A gripper head is split along the plane its two jaws swing in. Front and rear halves should be the same part: 1,200 a year. Heights count from the head's underside, depths from the split.

- Jaws, 4.5 mm thick, turn on 3 x 10 mm hardened pins at x ±8.5, height 14.5. They swing from 34° open to 5° past upright, and need side guidance.
- A fork, 10 mm wide and 10 mm deep, slides up and down the centre and reaches height 21. It needs guiding sideways. Its cross pins may be 10.25 mm long.
- The body below is 43 mm wide, and a 1.5 mm plate lies between it and the head. For each half it has M2.5 threads at x ±15.5, depth 7.4. In front, two 2 mm dowels at x ±11, depth 8, stand 3 mm up.
- Behind the head, the body and its cap rise from depth 12.5.

Each pivot carries about 75 N at 8 bar. The pins must be removable for repair, and their access holes closable with a 4 mm cap, 1 mm thick.

All the guiding faces open toward the split, so a mill reaches them from one side. Hence 6061-T6, milled and then anodised against wear.

The half is 43 mm wide, 27.5 mm high and 11.5 mm deep. Its jaw slot is 2.35 mm deep, so two halves give 4.5 mm jaws 0.2 mm of play. The halves meet on a bridge above the fork and on 3 mm lands beside it.

The fork runs in a way 10.08 mm wide; the coating takes some of that play. The way is 5.2 mm deep, so its floors stand 10.4 mm apart and clear the longest cross pins.

Each half grips a pivot pin over at least 1.4 mm in a stepped seat, where 75 N shared by two halves makes about 9 MPa. A 1.6 mm hole behind lets a punch drive it out, and ends in a 4.2 mm recess for the cap. A pivot pin too may be 10.25 mm long. Its chamfers take up only part of the 0.25 mm, so between steps 10 mm apart a long pin would hold the halves apart: each seat is reamed to depth 5.15 instead of 5, which puts the steps 10.3 mm apart. The shortest pin, 9.75 mm, driven home in one half, still reaches 1.95 mm into the other's seat, of which its 0.5 mm chamfer leaves about 1.4 mm to grip.

Screws drop through counterbores to height 19, so M2.5 x 25 reach the body. Both halves get the dowel holes, which keeps them identical. The coating takes 0.03 mm off a hole as it does off the way, so it would shrink the dowel holes from 2.02 to 1.99 mm, too tight to slip over the dowels, and the pin seats from 2.99 to 2.96 mm. Both are therefore plugged while the half is anodised. They stay bare, which does no harm, since neither dowels nor pivot pins turn in them.

The model, in CadQuery:

```python
"""Angular shell, lying on its split face: x across, y up from the head's underside, z from the split to the outer face."""

import math
import cadquery as cq

FRONT_W = 43
LEAD = 0.3  # lead-in chamfer
DOWEL_FIT = 0.02  # dowel holes and pin seats are plugged while the half is anodised
PRESS_FIT = 0.01
HEAD_SCREW_X, HEAD_SCREW_Y = 15.5, 7.4
DOWEL_D = 2
DOWEL_X = 11
DOWEL_Y = 8
DOWEL_DEPTH = 3.5
HEAD_H, HEAD_R, SHELL_T, PIVOT_H = 27.5, 10, 11.5, 14.5
SHELL_EDGE_R = 1  # cut with a corner-rounding mill
SLOT_W, BRIDGE_W = 4.7, 16
ANGULAR_SLOT_FLOOR = 3
SHELL_CBORE_D = 5
SHELL_SCREW_H, SHELL_HOLE_D = 19, 2.8
ROOF_T = 1.2
WAY_R = 2.2
WAY_DEPTH = 5.2  # the way's floors clear cross pins of the greatest length that ISO 8734 allows
WAY_PLAY = 0.08  # across the way that guides the fork; the anodising leaves 0.05
PIN_D, PIN_L = 3, 10  # ISO 8734
PIN_ROOM = 0.3  # between the steps of two seats, for a pivot pin up to 0.25 over its length
PIN_DRILL, PIN_DRILLED, KNOCK_OUT_D = 2.8, 5.5, 1.6  # a pivot pin is shut in between two stepped seats; a punch reaches it from behind
DOT_D = 4
DOT_T, DOT_PLAY = 1, 0.2  # the cap is bonded into a recess
ANGULAR_PIVOT_X = 8.5
FORK_W = 10
ROOF_H = HEAD_H - ROOF_T


def rounded(width, bottom, top, radius, thickness):
    """A plate on z = 0, symmetric about x = 0, with its two upper corners rounded."""
    return (
        cq.Workplane("XY", origin=(0, bottom, 0))
        .box(width, top - bottom, thickness, centered=(True, False, False))
        .edges("|Z and >Y")
        .fillet(radius)
    )


def turned(section):
    """A solid of revolution about z through (diameter, z)."""
    return (
        cq.Workplane("XZ")
        .polyline([(d / 2, z) for d, z in section])
        .close()
        .revolve(360, (0, 0, 0), (0, 1, 0))
    )


def point_of(drill):
    """Height of the point of a 118 degree drill."""
    return drill / 2 / math.tan(math.radians(59))


def dowel_hole(d):
    """A blind reamed hole with a lead-in that runs down from z = 0."""
    return turned([(0, 0), (d + 2 * LEAD, 0), (d, -LEAD), (d, -DOWEL_DEPTH), (0, -DOWEL_DEPTH - point_of(d))])


def shell(pivot_x, driver_w, slot_floor, land_w):
    """The two shells of a head meet on the bridge between the jaws, and on a land under each jaw."""
    d = PIN_D - PRESS_FIT
    way = rounded(driver_w + WAY_PLAY, -1, ROOF_H, WAY_R, WAY_DEPTH)
    pin_seat = turned([(0, SLOT_W / 2), (d + 2 * LEAD, SLOT_W / 2), (d, SLOT_W / 2 + LEAD), (d, (PIN_L + PIN_ROOM) / 2), (PIN_DRILL, (PIN_L + PIN_ROOM) / 2), (PIN_DRILL, PIN_DRILLED),
                       (KNOCK_OUT_D, PIN_DRILLED), (KNOCK_OUT_D, SHELL_T - DOT_T), (DOT_D + DOT_PLAY, SHELL_T - DOT_T), (DOT_D + DOT_PLAY, SHELL_T), (0, SHELL_T)])
    dowel_seat = dowel_hole(DOWEL_D + DOWEL_FIT).rotate((0, 0, 0), (1, 0, 0), 90)

    # half of the slot that the jaws swing in
    bridge = cq.Workplane("XY", origin=(0, ROOF_H, 0)).box(BRIDGE_W, HEAD_H, SLOT_W, centered=(True, False, True))
    lands = (
        cq.Workplane("XY")
        .pushPoints([(side * FRONT_W / 2, 0) for side in (-1, 1)])
        .box(2 * land_w, 2 * slot_floor, SLOT_W)
    )
    slot = cq.Workplane("XY").rect(2 * FRONT_W, 4 * HEAD_H).extrude(SLOT_W / 2).cut(bridge).cut(lands)

    piece = (
        rounded(FRONT_W, 0, HEAD_H, HEAD_R, SHELL_T)
        .faces(">Z")
        .edges("not <Y")
        .fillet(SHELL_EDGE_R)
        .cut(slot)
        .cut(way)
    )
    for side in (-1, 1):
        piece = piece.cut(pin_seat.translate((side * pivot_x, PIVOT_H, 0)))
    piece = (
        piece.copyWorkplane(cq.Workplane("ZX", origin=(0, HEAD_H, 0)))
        .pushPoints([(HEAD_SCREW_Y, side * HEAD_SCREW_X) for side in (-1, 1)])
        .cboreHole(SHELL_HOLE_D, SHELL_CBORE_D, HEAD_H - SHELL_SCREW_H)
    )
    for side in (-1, 1):
        piece = piece.cut(dowel_seat.translate((side * DOWEL_X, 0, DOWEL_Y)))
    return piece


ANGULAR_SHELL = (ANGULAR_PIVOT_X, FORK_W, ANGULAR_SLOT_FLOOR, (FRONT_W - FORK_W - WAY_PLAY) / 2)

result = shell(*ANGULAR_SHELL)
```
